At the end of its swing, a robot's forearm is stopped by two polyurethane pads that meet a lug on the upper arm. This part carries the pads on the aluminium elbow housing.

Measured from the middle of the slot floor:

- Slot 56 mm wide and 8 mm deep, open at both ends. The blow acts across it.
- Four M6 threads in the floor, 20 mm apart along the slot and 40 mm across.
- Pads 38 mm long, 19 mm high and 28 mm thick, standing from 8 to 27 mm above the floor. Their struck faces lie 34 mm either side of the middle. The lug meets only their upper 16 mm, from 11 to 27 mm above the floor. Each is held by a central M5 screw that reaches 5.5 mm past its back.
- A cast blend passes the top corner nearest the joint: leave 5 by 5 mm free.
- 10 kN at peak torque with the load's weight added; about 36 kN in a full-speed blow, from either side.
- Damp; 800 a year.

Two pads back to back need a wall between them: 2 × (34 − 28) = 12 mm. So the part is a foot with a fin across its middle.

A 36 kN blow is centred on the lug's 16 mm, 11 mm above the foot. The fin's root, 38 × 12 mm, then sees 36,000 × 11/912 = 434 MPa. Mild steel would bend, so I use 42CrMo4, quenched and tempered, which yields at 650 MPa or more.

The foot is 55.9 mm wide, 0.1 mm less than the slot. The flanks take the push, and the four M6 screws hold the foot down against tipping. Counterbores leave 4.5 mm under their heads, so low button heads stay below the foot's 8 mm face and the pads can sit over them.

One M5 thread runs right through the fin and serves both pad screws, which together fill 11 of its 12 mm. The fin's upper corner is cut back by 6 mm to clear the blend.

It is milled from flat bar in two set-ups and zinc plated against the damp.

The model, in build123d:

```python
"""J3 striker."""

import math
from typing import NamedTuple
from build123d import *

PITCH = {3: 0.5, 4: 0.7, 5: 0.8, 6: 1, 8: 1.25, 10: 1.5, 12: 1.75, 16: 2}
CLEAR = {3: 3.4, 4: 4.5, 5: 5.5, 6: 6.6, 8: 9, 10: 11, 12: 13.5, 16: 18}
SINK = {5: 10, 6: 11, 8: 15, 10: 19, 16: 32}  # counterbores and spot faces
STOCK = 3
DRILL_POINT, JIG_POINT = 140, 118


def on_y(y, x=0, z=0, way=1):
    return Plane((x, y, z), x_dir=(1, 0, 0), z_dir=(0, way, 0))


def on_z(z, x=0, y=0, way=1):
    return Plane((x, y, z), x_dir=(1, 0, 0), z_dir=(0, 0, way))


def corners(w, h, x=0, y=0):
    return tuple((x + i * w / 2, y + j * h / 2) for i, j in ((1, 1), (-1, 1), (-1, -1), (1, -1)))


CENTRE = ((0, 0),)


def spun(profile, at=Plane.XY):
    """A body of revolution from corners (r, z), or (r, z, radius) where they are rounded."""
    with BuildSketch(Plane.XZ) as half:
        with BuildLine():
            Polyline(*[p[:2] for p in profile], close=True)
        make_face()
        for r, z, *radius in profile:
            if radius:
                fillet(half.vertices().sort_by_distance((r, z, 0))[0], radius[0])
    return at.location * Solid.revolve(half.sketch.face(), 360, Axis.Z)


def rod(d, low, high, at=Plane.XY):
    return Solid.make_cylinder(d / 2, high - low, at.offset(low))


def pad(w, h, r, low, high, at=Plane.XY, draft=0, crown=0):
    """A rectangle with corners of radius r, raised from low to high with draft; crown rounds its top edge."""
    with BuildPart() as raised:
        with BuildSketch(Plane.XY.offset(low)):
            SlotOverall(w, h) if 2 * r == h else RectangleRounded(w, h, r) if r else Rectangle(w, h)
        extrude(amount=high - low, taper=draft)
        if crown:
            fillet(raised.edges().group_by(Axis.Z)[-1], crown)
    return at.location * raised.part.solid()


class Flat(NamedTuple):
    """A face, pocket or window, w by h with corners of radius r, from low to high."""
    at: Plane
    w: float
    h: float
    r: float = 11
    low: float = 0
    high: float = STOCK + 2

    def solids(self):
        return [pad(self.w, self.h, self.r, self.low, self.high, self.at)]


class Holes(NamedTuple):
    """Holes of one kind: drill, tap or ream down to depth, or sink, a counterbore that rises by depth."""
    at: Plane
    points: tuple
    d: float
    depth: float
    kind: str = "drill"
    fine: float = 0  # pitch, if not coarse
    beyond: float = 0  # drilled on by so much
    point: int = DRILL_POINT

    @property
    def pitch(self):
        return self.fine or PITCH[self.d]

    @property
    def drill(self):
        return round(self.d - self.pitch, 1) if self.kind == "tap" else self.d - 0.2 * (self.kind == "ream")

    @property
    def drilled(self):
        return self.depth + self.beyond + (1.5 * self.pitch + 0.3 if self.kind == "tap" else 1 if self.kind == "ream" else 0)

    @property
    def tip(self):
        return self.drilled + self.drill / 2 / math.tan(math.radians(self.point / 2))

    def solids(self):
        r, core = self.d / 2, self.drill / 2
        if self.kind == "ream" and self.point == JIG_POINT:  # in a jig the reamer runs to the hole's end
            return [self.at.location * Pos(x, y) * spun([(0, 0.01), (r, 0.01), (r, -self.drilled), (core, -self.drilled), (0, -self.tip)]) for x, y in self.points]
        step = [(r, -self.depth), (core, -self.depth)] if core < r else []
        one = rod(self.d, 0, self.depth) if self.kind == "sink" else spun([(0, 0.01), (r, 0.01), *step, (core, -self.drilled), (0, -self.tip)])
        return [self.at.location * Pos(x, y) * one for x, y in self.points]

    def places(self, link, lift=0):
        return [link * self.at.location * Pos(x, y, lift) for x, y in self.points]


class Screws(NamedTuple):
    """A set of screws. The plane lies at the mouth of their threads; the heads bear at grip above it."""
    at: Plane
    points: tuple
    m: int
    length: int
    grip: float
    head: str = "ISO4762"

    @property
    def depth(self):
        return self.length - self.grip + 1.5 * PITCH[self.m] + 0.2

    def on(self, plane):
        return self._replace(at=Plane(plane.location * self.at.location))

    def within(self, plane):
        return self._replace(at=Plane(plane.location.inverse() * self.at.location))

    def tapped(self, through=0):
        return Holes(self.at, self.points, self.m, through + 2 * PITCH[self.m] + 0.1 if through else self.depth, "tap")

    def clear(self, from_below=False, more=0.5):
        if from_below:
            return Holes(Plane(self.at.origin, self.at.x_dir, -self.at.z_dir), tuple((x, -y) for x, y in self.points), CLEAR[self.m], self.grip + more)
        return Holes(self.at.offset(self.grip), self.points, CLEAR[self.m], self.grip + more)

    def sunk(self, height, sizes=SINK):
        return Holes(self.at.offset(self.grip), self.points, sizes[self.m], height, "sink")

    def places(self, link):
        return [link * self.at.location * Pos(x, y, self.grip) for x, y in self.points]

    def solids(self):
        """Plain threads, as a bought part is drawn."""
        return [rod(self.m, -self.depth, 0.01, Plane(self.at.location * Pos(x, y))) for x, y in self.points]

    def threads(self):
        spot = lambda x, y, z: [round(v, 3) for v in self.at.from_local_coords((x, y, z))]
        return [{"male": False, "d": self.m, "pitch": PITCH[self.m], "from": spot(x, y, 0), "to": spot(x, y, -self.depth)} for x, y in self.points]


def cut(*features):
    """Takes features out of the piece being built."""
    for feature in features:
        add(feature.solids(), mode=Mode.SUBTRACT, clean=False)


J3_STRIKER_FOOT, J3_FIN_T, STOP_PAD = (38, 56, 8), 12, (38, 19, 28)
J3_SLOT_PLAY = 0.1  # taken off the foot's width
J3_FIN_RELIEF = 6  # fin and pads clear the cast blend
J3_STRIKER_SCREWS = Screws(on_z(0), corners(20, 40), 6, 16, 4.5, "ISO7380")
STOP_PAD_SCREW = Screws(on_z(0), CENTRE, 5, 12, 6.5, "ISO7380")
STOP_PAD_SEATS = [on_y(side * J3_FIN_T / 2, 0, J3_STRIKER_FOOT[2] + STOP_PAD[1] / 2, side) for side in (1, -1)]
J3_STRIKER_CUTS = {
    **{f"Pad seat {k}": Flat(on_z(J3_STRIKER_FOOT[2], 0, side * (J3_FIN_T / 2 + 19)), J3_STRIKER_FOOT[0] + 24, 38, high=STOP_PAD[1] + 1) for k, side in enumerate((1, -1), 1)},
    "Relief": Flat(on_z(J3_STRIKER_FOOT[2] + STOP_PAD[1] - J3_FIN_RELIEF, J3_FIN_RELIEF - J3_STRIKER_FOOT[0] / 2 - 15), 30, 38, high=J3_FIN_RELIEF + 1),
    "Counterbores": J3_STRIKER_SCREWS.sunk(J3_STRIKER_FOOT[2]),
    "Screw holes": J3_STRIKER_SCREWS.clear(),
    "Pad thread": STOP_PAD_SCREW.on(STOP_PAD_SEATS[0]).tapped(through=J3_FIN_T),
}


def j3_striker_blank():
    length, width, foot = J3_STRIKER_FOOT
    return pad(length, width - J3_SLOT_PLAY, 0.5, 0, foot + STOP_PAD[1])


with BuildPart() as striker:
    add(j3_striker_blank())
    cut(*J3_STRIKER_CUTS.values())

result = striker.part
```
